This part closes the underside of a robot's foot, where cables and a joint's screws are reached for service.
- It lies in a round seat, Ø130 and 5 mm deep, measured up from the table top.
- The seat has seven M3 threads on Ø122, at 30°, 90°, 150°, 210°, 255°, 285° and 330°. Their button heads are 1.65 mm high.
- An O-ring of 1.2 mm cord lies in the seat at Ø115.2, in a groove 0.95 mm deep. The part must press it flat all round.
- Nothing may touch the table.
- No load but the O-ring's. Dust and splashes; the foot may stand in a little coolant.
- It comes off and goes back several times in the arm's life.
- 1,000 a year.

All that is asked is a flat disc with holes, so I cut it by laser from 5052-H32 sheet, 1.52 mm thick, which stands coolant without paint. Tumbling takes off the burrs that could nick the O-ring.

The disc is Ø129.4, 0.3 mm clear of the seat all round, and drops in by hand. Seven holes of Ø3.4 match the threads. Between each hole and the rim 2 mm of metal remain.

Below the seat's face the sheet and a screw head take 1.52 + 1.65 = 3.17 mm of the 5 mm, so the heads stay 1.8 mm above the table. The O-ring stands 0.25 mm proud of its groove. The screws lie just outside it, at most 60° apart, which keeps the thin sheet down on it without ribs or a folded edge.

The part in CadQuery (millimetres):

```python
"""Base plate. Its lower face is z = 0, which lies 3.48 above the table top; its upper face meets the seat."""

import math
import cadquery as cq


def sin(degrees):
    return math.sin(math.radians(degrees))


def cos(degrees):
    return math.cos(math.radians(degrees))


CLEARANCE = {2.5: 2.9, 3: 3.4, 4: 4.5, 6: 6.6}
LID_SCREW = 3
BASE_PLATE_R = 65
BASE_PLATE = 1.52
BASE_PLATE_SCREW_R, BASE_PLATE_ANGLES = 61, (30, 90, 150, 210, 255, 285, 330)  # as the foot's threads, which keep clear of its bolt pockets and of the hole for its cable connector


def polar(radius, angle):
    return radius * cos(angle), radius * sin(angle)


def circle_of(radius, angles):
    return [polar(radius, a) for a in angles]


def make_base_plate():
    return (
        cq.Workplane("XY")
        .circle(BASE_PLATE_R - 0.3)
        .pushPoints(circle_of(BASE_PLATE_SCREW_R, BASE_PLATE_ANGLES))
        .circle(CLEARANCE[LID_SCREW] / 2)
        .extrude(BASE_PLATE)
    )


result = make_base_plate()
```
